- Carries a robot's main switch, start button, emergency stop and charge socket, in its back. 50 a year.
- Datum: the middle of an opening in the back cover, 110 wide and 40 high, seen from behind. The panel lies inside the cover, with its face 8 mm behind the cover's inner face, and should fill the view through it.
- It stands on four M3 standoffs at x = ±57, y = ±17 mm.
- All four devices have M16 threads, 20 mm collars and nuts 19 mm across flats. The stop's head is 30 mm across, the others 18.
- Their leads go to board sockets at x = -42 (switch), -18 (start), 12 (stop) and 41 (charger).
- Someone will slap the stop button: allow 100 N.
- Dry rooms, often handled.

A flat plate does this job, so I cut it by laser from 6061 with all its holes and need no tool. It measures 124 × 52 mm. That reaches past the opening by 7 mm at each end, 2 mm above and 10 mm below. The lower edge needs more than the upper: at 8 mm of depth, 2 mm would hide it only up to 14° from above, and a standing person looks down more steeply into an opening 1.32 m from the floor. So it lies at y = -30, which hides it up to 51°.

Each device sits at the same x as its socket, which keeps the leads short and uncrossed. The closest pair is 24 mm apart, and leaves 4 mm between collars and about 2 mm between the corners of the nuts. The holes are 16.2 mm for the M16 threads and 3.4 mm for the standoff screws.

The stop button sets the thickness. With 100 N at x = 12 on a span of 114 mm the bending is 2.7 N m. Beside the hole 35.8 mm of width remain, so 3 mm of plate sees about 51 MPa, well below what 6061-T6 can take.

The model, in OpenSCAD:

```openscad
// Switch panel.

$fn = 96;

CLEARANCE_M3 = 3.4; // ISO 273
SOCKETS_X = [-42, -18, 12, 41]; // switch, start, stop, charger
IO_PANEL = [124, 44, 3];
APRON = 8; // the plate reaches this much further down, so that its lower edge stays hidden from above
CORNER_RADIUS = 4;
DEVICE_HOLE = 16.2; // 16 mm panel devices
eps = 0.01;

function corners(width, height, x = 0, y = 0) =
    [for (a = [-1, 1], b = [-1, 1]) [x + a * width / 2, y + b * height / 2]];

function case_screws(size, x = 0, z = 0) = corners(size[0] - 10, size[1] - 10, x, z);

module hole(diameter) {
    translate([0, 0, -eps])
        cylinder(d = diameter, h = IO_PANEL[2] + 2 * eps);
}

module panel() {
    difference() {
        translate([0, -APRON / 2, 0])
            linear_extrude(IO_PANEL[2])
                offset(r = CORNER_RADIUS)
                    square([IO_PANEL[0] - 2 * CORNER_RADIUS, IO_PANEL[1] + APRON - 2 * CORNER_RADIUS], center = true);
        for (p = case_screws(IO_PANEL))
            translate(p)
                hole(CLEARANCE_M3);
        for (x = SOCKETS_X)
            translate([x, 0, 0])
                hole(DEVICE_HOLE);
    }
}

panel();
```
